Setters read a gear shaper's stroke position from a mark that moves past a scale on the machine. The mark is engraved on a small index plate, and this part holds that plate at the nose of the swinging arm. Sizes are in mm from the arm's pivot axis, forward and up.

- Index plate: 30 high, 14 wide and 2 thick, centred at (934, 157). Two M3 screws, 19 apart, hold it from the outer side.
- Arm: its flat side ends at the nose, 942 forward, and reaches there from 82 below the pivot's level up to 105. A removable cover continues the same face up to 132, and must lift off without disturbing the mark.
- Room: fixed cables pass close by, so stay within 20 of the arm's side.
- Motion: the arm swings 12.5 degrees, which carries the mark up and down by about 200. There is no working load, only the machine's shaking.
- Oil mist, 10 to 40 °C.
- Needed: 20 a year.

The plate's lower edge is 10 mm above the cover's top, yet the cover must come off freely. So the holder is screwed only to the arm and stands up past the cover. Nothing loads it, and a piece of S235 flat bar, 40 x 10 mm, needs little more than sawing and drilling.

Two M6 screws hold it, 80 mm above the pivot's level and 50 below. They are 130 mm apart, which keeps the bar upright. Their counterbores are 6 mm deep, so the heads lie flush and 4 mm of steel stays under them. With the index plate on, the whole stands 12 mm off the arm, inside the 20 allowed.

The two M3 holes lie 10 mm forward of the bar's middle. The 14 mm plate then ends 3 mm inside the bar's edge.

The bar is 318 mm long, from 178 above the pivot's level to 140 below, and has one more 5 mm hole at 110.

The model, in FreeCAD:

```python
"""Upright bar.

The origin lies on the arm's side at the pivot's level, 924 forward of the pivot axis.
X runs to the rear, Y up, and Z out from the arm.
"""

import FreeCAD as App
import Part
from FreeCAD import Vector

BAR_X, BAR_Z, BAR_T, BAR_SCREWS = (904, 944), (-140, 178), 10, (80, -50)
INDEX_AT, INDEX_SCREWS, BAR_HOLE_AT = (10, 157), 19, (7, 110)
CLEAR = {3: 3.4, 4: 4.5, 5: 5.5, 6: 6.6, 8: 9, 10: 11, 12: 13.5, 16: 17.5}
SINK = {3: 6, 4: 8, 5: 10, 6: 11, 8: 14, 10: 18, 12: 20}
ABOVE, BELOW = Vector(0, 0, 1), Vector(0, 0, -1)


def about(middle, width):
    return middle - width / 2, middle + width / 2


def size(span):
    return abs(span[1] - span[0])


BAR_BOLTS = [Vector(0, z, BAR_T - 6) for z in BAR_SCREWS]
BAR_HOLE = Vector(-BAR_HOLE_AT[0], BAR_HOLE_AT[1], BAR_T)
INDEX_PLATE_SCREWS = [Vector(-INDEX_AT[0], y, BAR_T) for y in about(INDEX_AT[1], INDEX_SCREWS)]


def block(x, y, z):
    return Part.makeBox(size(x), size(y), size(z), Vector(x[0], y[0], z[0]))


def drill(shape, places, diameter, depth, direction=BELOW):
    return shape.cut([Part.makeCylinder(diameter / 2, depth, place, direction) for place in places])


def clear(shape, places, thread, depth, sink):
    """Clearance holes under the heads, and counterbores over them."""
    shape = drill(shape, places, CLEAR[thread], depth)
    return drill(shape, places, SINK[thread], sink, ABOVE)


bar = block(about(0, size(BAR_X)), BAR_Z, (0, BAR_T))
bar = clear(bar, BAR_BOLTS, 6, BAR_T, BAR_T)
bar = drill(bar, INDEX_PLATE_SCREWS, 3, BAR_T)
bar = drill(bar, [BAR_HOLE], 5, BAR_T)

result = bar
Part.show(result)
```
